- Keeps two 608 ball bearings apart on the upright pinion shaft of a robot's wrist.
- Shaft: 8 mm. The facing sides of the bearings are 29 mm apart.
- It turns with the shaft and the inner rings, at up to about 610 rpm. It must not touch the outer rings, or the fixed sleeve round it, which has an 18 mm bore.
- A bevel gear at one end pushes the stack together with about 100 N at peak torque.
- Its length sets where that gear sits; shims correct the rest.
- Grease all round, no access after assembly.
- 300 a year.

Only the inner rings turn, so the spacer may bear on nothing else. An outside diameter of 11 mm stays on the inner ring's face and leaves 3.5 mm to the fixed sleeve.

The bore is 8.2 mm. With 0.1 mm of room all round it slides over the shaft, and the bearings alone locate the shaft.

The load is small: 100 N on 42 mm2 is about 2.4 MPa. Plain C45 bar is ample, and nothing needs hardening. What counts is the length of 29 mm and two square, parallel ends, because a slanted end would tilt the inner rings. It is therefore turned from bar. The ends have no chamfer, because the ring is only 1.4 mm wide, and the rounded edge at the bore of each bearing, 0.3 mm or more, already leaves at most 1.2 mm of it to bear. The pressure there stays under 4 MPa.

CAD program (FreeCAD, mm):

```python
"""Bearing spacer. It stands along z from -59 to -30; the origin is where the axes of the bevel gears cross."""

import FreeCAD as App
import Part
from FreeCAD import Vector

BEARING_688 = (8, 16, 5)
BEARING_608 = (8, 22, 7)
SHAFT_D = BEARING_688[0]
MITRE_BACK = 23
LOWER_BEARING_Z = -66
UPPER_BEARING_Z = -MITRE_BACK - BEARING_608[2]

start = LOWER_BEARING_Z + BEARING_608[2]
length = UPPER_BEARING_Z - start

outside = Part.makeCylinder(11 / 2, length, Vector(0, 0, start))
inside = Part.makeCylinder((SHAFT_D + 0.2) / 2, length, Vector(0, 0, start))

result = outside.cut(inside)
Part.show(result)
```
